- This part is the seat on a welded crawler frame for one foot of the drive unit, which is bolted down and must come off for repair.
- Below: two steel tubes side by side, each 100 wide with a 5 mm wall and corners of radius 10. Their seam is the datum; the part is welded on top of them.
- Above: a foot plate 190 x 120 x 13, centred on the seam with its length across it. It has six 18 mm holes at -70, 0 and 70 along and 20 either side of the middle.
- M14 x 35 bolts with 2.5 mm washers come down through the foot. None to four 1 mm shims lie under it.
- Worst load: 11 kN down and 7.4 kN rearward, 264 mm ahead of the foot's centre, 200 mm outboard and 25 mm below the part's top.
- Muddy outdoor use; 600 a year.

There is no reaching inside the tubes to hold a nut, and their 5 mm walls are too thin for M14 threads. The pad therefore carries the threads: six M14 holes right through a plate of S235, laser cut, then drilled and tapped.

The bolts set the thickness. Without shims a bolt reaches 35 - 2.5 - 13 = 19.5 mm into the pad. At 20 mm that leaves only 0.5 mm above the tube, too little: a bolt may be 0.5 mm over length and the plates a little thin, and a bolt that bottoms doesn't clamp the foot. With fewer than two shims, each bolt therefore gets a second washer under its head; without shims it then reaches 17 mm and stays 3 mm clear. The parts list needs twelve washers for each foot, and after a repair the second ones go back on with the bolts. With four shims 15.5 mm still hold, more than one diameter.

If this foot took both tilting moments alone, the worst bolt would be pulled with about 4.6 + 5.1 = 9.7 kN, which that thread length carries easily.

The outline repeats the foot's 190 x 120, so the foot is supported all over. Its ends reach 5 mm over the tubes' rounded corners, and the weld fills the gap of about 1.3 mm there.

The model, in CadQuery:

```python
"""Axle pad."""

import cadquery as cq

FOOT = (190, 120)
PAD_PLATE = 20  # with fewer than two shims, a second washer under each head keeps the bolts off the tubes
FOOT_BOLTS = [(x, y) for x in (-70, 0, 70) for y in (-20, 20)]

result = (
    cq.Workplane("XY")
    .rect(*FOOT)
    .extrude(PAD_PLATE)
    .edges("|Z")
    .fillet(6)
    .faces(">Z")
    .workplane(origin=(0, 0, PAD_PLATE))
    .pushPoints(FOOT_BOLTS)
    .hole(14)
)
```
